- The chuck of a manual wafer probe station turns on this part, by hand and through a full circle. Height 0 is the top of the upper bearing.
- Bearings: two 6804 (bore 20, inner ring 23.8 outside), at 0 to -7 and -15 to -22. Their housing ends at 0.
- A fixed union lies below, its top at -25.5.
- Chuck carrier: underside at 10, 8 thick, bore 18, three M4 screws on radius 15.
- A locking arm surrounds the spindle with a 40 mm bore, up to 9.8. Its shoe presses inward between 1 and 9.5 with about 500 N (0.5 N m on an M5 thumb screw: 0.5 / (0.2 × 0.005)).
- A 13 mm insulating liner passes through the middle.
- A sprung pin at -11 earths spindle and carrier.
- Quantity: 60 a year. Indoors, 15 to 35 °C.

The earth pin rubs on the bare surface, and an anodised one would insulate it. Passivated 304 stainless conducts as it is and needs no plating.

Both bearing seats, the circlip groove, the drum and the bore are turned in one chucking, so the chuck's axis agrees with the bearings'.

The journal is 20.005, a light press in the inner rings. Above it a collar 23.5 across and 1 high bears on the inner ring alone and lifts the drum clear of the housing. Below the lower bearing only 3.5 mm is free. A 1.3 groove for a circlip and a 1.7 land fit there, 0.5 short of the union.

The drum is 39.94 across and 9 high. It turns in the arm's bore with 0.03 all round, and gives the shoe its full height to grip. On top a 17.94 spigot centres the carrier, with three M4 threads around it.

The 13 mm bore for the liner leaves a wall of 3.5 at the journal.

The model, in CadQuery:

```python
"""Spindle. z = 0 is the underside of its drum, 1 above the brief's height 0."""

import cadquery as cq

BEARING = {"608": (8, 22, 7, 12.5), "625": (5, 16, 5, 8.5), "F686": (6, 13, 5, 8), "6804": (20, 32, 7, 23.8)}
JOURNAL_GRIP = 0.005
GUIDE_H = 13
FOOT_H = 10
FLOOR_T = 8
FLOOR_Z = FOOT_H + FLOOR_T
X_CARRIAGE_T = 6
Y_CARRIAGE_T = 8
BEAM_H = 22
X_CARRIAGE_Z = FLOOR_Z + GUIDE_H
BEAM_Z = X_CARRIAGE_Z + X_CARRIAGE_T
Y_CARRIAGE_Z = BEAM_Z + BEAM_H + GUIDE_H
STAGE_Z = Y_CARRIAGE_Z + Y_CARRIAGE_T
ROTARY_H = 47
LEVEL_GAP = 1
ROTARY_BEARINGS = (25, 40)
SPINDLE_D, SPINDLE_COLLAR_D, SPINDLE_COLLAR_T = BEARING["6804"][0] + JOURNAL_GRIP, 23.5, 1
SPINDLE_END = 22
SPINDLE_BORE = 13
SPINDLE_PILOT = 18
DRUM_D = 40
DRUM_H = 9
DRUM_PLAY = 0.06
CARRIER_T = 8
CARRIER_BOLT_R = 15
CIRCLIP_GROOVE_D, CIRCLIP_GROOVE_W = 19, 1.3  # DIN 471
POST_Z = STAGE_Z + LEVEL_GAP
SPINDLE_Z = POST_Z + ROTARY_H + SPINDLE_COLLAR_T  # underside of its drum

foot = POST_Z - SPINDLE_Z
groove = foot + ROTARY_BEARINGS[0]

carrier_bolts = (
    cq.Workplane("XY")
    .polarArray(CARRIER_BOLT_R, 90, 360, 3)
    .circle(4 / 2)
    .extrude(DRUM_H)
)

spindle = (
    cq.Workplane("XY", origin=(0, 0, foot + SPINDLE_END))
    .circle(SPINDLE_D / 2)
    .extrude(groove - CIRCLIP_GROOVE_W - (foot + SPINDLE_END))
    .faces("<Z").edges().chamfer(0.4)
    .faces(">Z").workplane().circle(CIRCLIP_GROOVE_D / 2).extrude(CIRCLIP_GROOVE_W)
    .faces(">Z").workplane().circle(SPINDLE_D / 2).extrude(-SPINDLE_COLLAR_T - groove)
    .faces(">Z").workplane().circle(SPINDLE_COLLAR_D / 2).extrude(SPINDLE_COLLAR_T)  # bears on the inner ring alone
    .faces(">Z").workplane().circle((DRUM_D - DRUM_PLAY) / 2).extrude(DRUM_H)
    .faces(">Z").workplane().circle((SPINDLE_PILOT - DRUM_PLAY) / 2).extrude(CARRIER_T)  # centres the carrier
    .faces(">Z").workplane().hole(SPINDLE_BORE)
    .cut(carrier_bolts)
)

result = spindle
```
